A shaft coupling in the lift drive turns at 300 rpm beside cables and fitters' hands. It needs a cover.

Take the plate's top below the coupling's middle as datum. The shaft line is 42 mm above it. The coupling is 40 mm in diameter and 56 mm long. On one side a jack's flat face stands 34 mm from the coupling's middle; on the other a shaft runs on across the vehicle, 16 mm in diameter up to 60 mm from the coupling's middle and 20 mm beyond.

Two M4 threads in the plate lie 35 mm to one side of the shaft line, 24 mm apart. Two M5 set screws, 14 mm either side of the coupling's middle, face the same way, level with the shaft, and must be tightened with the cover in place. For work on the jack, the cover has to move 40 mm back along the shaft without the shaft coming out. We build 120 a year.

Because the cover slides along the shaft, I make it a one-piece cup rather than two halves. Its bore of 46 mm leaves 3 mm round the coupling. The open end stops 3 mm short of the jack's face, which closes it. The other end has a 3 mm wall with a 24 mm hole. In place, that leaves 4 mm all round the shaft's 16 mm end, still too narrow for a finger; slid back, it passes the 20 mm length with 2 mm all round.

The wall is 3 mm thick. A rib 12 mm wide joins the cup to a 4 mm foot, which reaches out to the two M4 screws. With those removed, the whole guard slides back.

Two 6.6 mm holes in the side lead a key to the set screws and are too small for a finger.

Cup, rib and foot in one piece would need a mould or several glued parts. At 120 a year I print it in PA12 powder, which needs neither tooling nor supports.

The model, in FreeCAD:

```python
"""Coupling guard. Unscrewed, it slides back along the cross shaft."""

import FreeCAD as App
import Part
from FreeCAD import Vector

BAY_Z = 200
BAY_T = 18
SEAT_STOCK = 3
BAY_FACE = BAY_Z + BAY_T
BAY_TOP = BAY_FACE - SEAT_STOCK  # the milled face on which the jack stands, below the plate's top
WORM_HEIGHT = 45
SHAFT_Z = BAY_TOP + WORM_HEIGHT
COUPLING_D = 40
COUPLING_L = 56
GUARD_T, GUARD_GAP, GUARD_SCREWS = 3, 3, [(-35, -12), (-35, 12)]
SHAFT_D = 20
CLEAR = {3: 3.4, 4: 4.5, 5: 5.5, 6: 6.6, 8: 9, 10: 11, 12: 13.5}  # ISO 273 medium
X, Y, Z = Vector(1, 0, 0), Vector(0, 1, 0), Vector(0, 0, 1)


def block(x0, x1, y0, y1, z0, z1):
    return Part.makeBox(x1 - x0, y1 - y0, z1 - z0, Vector(x0, y0, z0))


high = SHAFT_Z - BAY_FACE
half, room = COUPLING_L / 2 + GUARD_GAP, COUPLING_D + 2 * GUARD_GAP

guard = Part.makeCylinder(room / 2 + GUARD_T, 2 * half + GUARD_T, Vector(0, -half, high), Y)
guard = guard.multiFuse([
    block(GUARD_SCREWS[0][0] - 7, 6, -20, 20, 0, GUARD_T + 1),
    block(-6, 6, -20, 20, 0, high),
]).removeSplitter()

guard = guard.cut(Part.makeCylinder(room / 2, 2 * half, Vector(0, -half, high), Y))
guard = guard.cut(Part.makeCylinder(SHAFT_D / 2 + 2, GUARD_T, Vector(0, half, high), Y))
for x, y in GUARD_SCREWS:
    guard = guard.cut(Part.makeCylinder(CLEAR[4] / 2, GUARD_T + 1, Vector(x, y, 0), Z))
for y in (-COUPLING_L / 4, COUPLING_L / 4):
    guard = guard.cut(Part.makeCylinder(CLEAR[6] / 2, room, Vector(0, y, high), -X))  # to the coupling's set screws

result = guard.removeSplitter()
Part.show(result)
```
